Finish the ends of the robot's bumpers. Each is a steel box tube, 25 mm high and 15 deep, wall 1.5, cut square. A rubber strip is bonded to its front.

Measured forward from the middle of the tube's section, the rubber runs from 7.5 to 33.5 mm. It is 25 mm high with a round nose of 12.5 mm radius, and has an 18 mm hole along it, centred 21 mm forward.

The part must keep water and dirt out of both, cover the tube's sharp edge, and stop door frames from peeling the rubber's end as the robot turns past them. It sees scrapes at walking speed, rain and sun. There are no threads in the tube. It may stand up to 10 mm past the tube's end. 400 a year, with no tooling money.

With no money for a mould, 400 small caps a year are best printed in PA12 powder. The nylon is tough enough to scrape along a door frame, and is dyed black.

A 6 mm plate with the outline of tube and rubber together closes both. On it sits a round bulb, 29 mm across and centred on the rubber's nose. It stands 2 mm proud of the rubber above, below and in front, so a frame meets the cap before the bonded edge. The bulb rises to 9 mm past the tube's end, 3 mm past the plate, and is rounded by 2.5 mm to slide off.

In a turn a frame can also slide outward along the rubber, and would catch on a square 2 mm step at the bulb's inner rim. Pulling there, 30 mm in front of the plug, it would break a 3 mm plate at about 60 N (48 MPa x 25 x 3² / 6 / 30). So the rim is a ramp: it starts level with the rubber, 0.5 mm past the rubber's end, and rises the 2 mm at 45 degrees. A frame pressed deep into the rubber can still pull on the plate's edge. That is why the plate is 6 mm thick, which holds about 240 N (48 MPa x 25 x 6² / 6 / 30).

A plug of 11.4 x 21.4 mm reaches 12 mm into the tube's 12 x 22 mm bore. The 0.3 mm gap each side holds adhesive, so no screw or thread is needed. This seals only the tube, so a bead of elastic sealant goes round the rubber's hole before the plate is pressed on. The plug's end is chamfered to start it. The cap is symmetrical about mid-height, so one shape fits every end.

The part in build123d (millimetres):

```python
"""Bumper cap."""

from build123d import *

LENGTH = 702
BAR_X = 310
BAR_H = 25
BAR_W = 15
BAR_WALL = 1.5
BAR_CAP = 6
BAR_BULB = 29
BULB_RISE = 3  # past the plate
BULB_RAMP = 2.5  # 45 degree inner rim; its first 0.5 lies inside the plate
UP = (0, 0, 1)
ON = (Align.CENTER, Align.CENTER, Align.MIN)
RUBBER_W = LENGTH / 2 - BAR_X - BAR_W


def round_nose(back):
    """The bumper's D section from back to its tip, about the bar's middle."""
    tip = BAR_W / 2 + RUBBER_W
    with BuildSketch() as section:
        with BuildLine():
            Polyline((tip - BAR_H / 2, BAR_H / 2), (back, BAR_H / 2), (back, -BAR_H / 2), (tip - BAR_H / 2, -BAR_H / 2))
            ThreePointArc((tip - BAR_H / 2, -BAR_H / 2), (tip, 0), (tip - BAR_H / 2, BAR_H / 2))
        make_face()
    return section.sketch


with BuildPart() as cap:
    extrude(round_nose(-BAR_W / 2), BAR_CAP, dir=UP)
    chamfer(cap.edges().group_by(Axis.Z)[-1], 0.8)
    with Locations((BAR_W / 2 + RUBBER_W - BAR_H / 2, 0)):  # a frame that slides outward rides up this ramp
        Cone(BAR_BULB / 2 - BULB_RAMP, BAR_BULB / 2, BULB_RAMP, align=ON)
    with Locations((BAR_W / 2 + RUBBER_W - BAR_H / 2, 0, BULB_RAMP)):
        Cylinder(BAR_BULB / 2, BAR_CAP + BULB_RISE - BULB_RAMP, align=ON)
    fillet(cap.edges().group_by(Axis.Z)[-1], BULB_RISE - 0.5)
    with BuildSketch():
        RectangleRounded(BAR_W - 2 * BAR_WALL - 0.6, BAR_H - 2 * BAR_WALL - 0.6, 1)
    extrude(amount=-12)
    chamfer(cap.edges().group_by(Axis.Z)[0], 0.6)

result = cap.part
```
